An alumina electrode disc must sit without rocking at a set height above the foil of a vacuum gauge, and this part is its seat. It rests on a ledge from 42 to 46 mm diameter, 1.5 mm from the foil, in a turned housing of nickel alloy 625 with a 46 mm bore and a small radius in the ledge's corner, and it presents its upper side 3.5 mm from the foil to a thin shim of 45.8 mm outside and 42 mm bore, under the disc's lip; the disc's 40.5 mm nose passes through it. A spring presses the stack down with 560 N in sealed vacuum, after a bake at 250 °C and then for years at 100 °C, and 3,000 are to be made each year.

A full ring face would touch the disc at whichever high spots it happened to have. Three pads always touch, so the disc takes one position and keeps it.

The ring is 45.8 mm outside, 0.1 mm a side inside its housing, with a 42 mm bore that clears the disc's nose by 0.75 mm. Its body is 1.5 mm high and the pads stand 0.5 mm above it, 2 mm in all, which fills the height from ledge to shim. Each pad is 6 mm wide and 1.9 mm deep. It carries 560 / 3 = 187 N, or 187 / 11.4 = 16 MPa, which the alloy and the alumina both bear easily.

The lower outer edge has a 0.3 mm chamfer, so the ring sits on the ledge and not on the corner's radius.

I turn it from alloy 625, to grow with the housing, and mill the pads. After stress relief both faces are lapped, since pads of unequal height would tilt the disc, which no even shim corrects.

The model, in FreeCAD:

```python
"""Spacer ring, pads up. z = 0 is its underside, on the ledge 1.5 mm from the foil."""

import FreeCAD as App
import Part
from FreeCAD import Vector

EDGE = 0.3
LEDGE_D = 42
STACK_D, SPACER_H, PAD_H, PAD_W = 45.8, 2, 0.5, 6

ring = Part.makeCylinder(STACK_D / 2, SPACER_H)
bottom = [e for e in ring.Edges if e.CenterOfMass.z < 0.01]
ring = ring.makeChamfer(EDGE, bottom)  # clears the radius in the ledge's corner
ring = ring.cut(Part.makeCylinder(LEDGE_D / 2, SPACER_H))

# full height at the three pads only
pad = Part.makeBox(PAD_W, PAD_W, SPACER_H, Vector((LEDGE_D - PAD_W) / 2, -PAD_W / 2, 0))
pads = [pad.rotated(Vector(0, 0, 0), Vector(0, 0, 1), angle) for angle in (0, 120, 240)]
envelope = Part.makeCylinder(STACK_D, SPACER_H - PAD_H).multiFuse(pads).removeSplitter()

result = ring.common(envelope).removeSplitter()
Part.show(result)
```
